- Oil is poured through this into a digger's tank, a box beam lying under the operator's seat.
- Datum: the centre of a 34 mm hole in the beam's upright side, which has a 5 mm wall.
- The tank's highest point is 309 mm above the datum; the mouth must be above that.
- The seat overhangs the beam's side by 106 mm. Its underside is 315 mm up, and it ends 132 mm behind the datum. Its backrest leans back from there, 80 mm in 226 mm of height.
- Behind the seat is the engine's silencer, hot after running. Its front is 316 mm behind the datum. It spans 365 to 480 mm up, and 29 to 211 mm out from the beam's side.
- The mouth takes a bought breather cap with a 1 in pipe thread, 14 mm deep.
- Outdoors, with engine vibration; no pressure.
- 1,000 a year.

Going straight up close to the beam would run into the seat, so the pipe comes out sideways past the seat's edge, turns through 90 degrees and stands upright beside the seat. Its centre is 166 mm out from the beam's side, which leaves 43 mm between pipe and seat, enough for fingers round the cap. The closed cap stays below the top of the seat's cushion, out of the operator's way.

Ordinary 1 in steel pipe, 33.7 x 3.2 mm in S235, suits the cap's thread and the 34 mm hole. About 1.5 mm of wall is left under the thread, enough without pressure.

There is one bend, of 51 mm radius. The 140 mm of straight pipe before it goes 25 mm into the beam, counted from the outer face, and leaves 115 mm outside for the weld and the way past the seat. After the bend come 280 mm of straight pipe, the last 18 mm threaded. The mouth ends 51 + 280 = 331 mm above the hole, 22 mm over the top of the tank.

The silencer decides which way the pipe passes the seat. Oil splashed on the hot silencer can catch fire, and a hand at the cap can be burnt. A pipe that leans 30 degrees back, behind the seat, and ends 378 mm up has its mouth 218 mm behind the hole, only 98 mm in front of the silencer. Upright beside the seat, the mouth's centre is 316 mm in front of it, and 34 mm lower than its underside. Oil is still to be filled only with the engine stopped and the silencer cold, which belongs in the operating instructions.

CAD program (FreeCAD, mm):

```python
"""Filler pipe.

The origin is the centre of the pipe's inner end, 25 mm inside the beam's outer face.
X points out of the beam; Y runs straight up to the mouth, beside the seat.
"""

import FreeCAD as App
import Part
from FreeCAD import Vector

FILLER_D = 33.7
FILLER_WALL = 3.2
FILLER_STUB = 140  # takes the pipe past the seat's side, so that the mouth stays away from the silencer
FILLER_R = 51
FILLER_L = 280
FILLER_THREAD = (33.25, 2.309, 18)  # R 1 pipe thread

X = Vector(1, 0, 0)
Y = Vector(0, 1, 0)
Z = Vector(0, 0, 1)

outer = Part.Wire(Part.makeCircle(FILLER_D / 2, Vector(0, 0, 0), X))
inner = Part.Wire(Part.makeCircle(FILLER_D / 2 - FILLER_WALL, Vector(0, 0, 0), X))
section = Part.makeFace([outer, inner], "Part::FaceMakerBullseye")

stub = section.extrude(X * FILLER_STUB)
bend = section.translated(X * FILLER_STUB).revolve(Vector(FILLER_STUB, FILLER_R, 0), Z, 90)
riser = (
    section.rotated(Vector(0, 0, 0), Z, 90)
    .translated(Vector(FILLER_STUB + FILLER_R, FILLER_R, 0))
    .extrude(Y * FILLER_L)
)
pipe = stub.multiFuse([bend, riser])

# the threaded end
mouth = Vector(FILLER_STUB + FILLER_R, FILLER_R + FILLER_L, 0)
thread = Part.makeCylinder(FILLER_D, FILLER_THREAD[2], mouth, -Y).cut(
    Part.makeCylinder(FILLER_THREAD[0] / 2, FILLER_THREAD[2], mouth, -Y)
)

result = pipe.cut(thread)
Part.show(result)
```
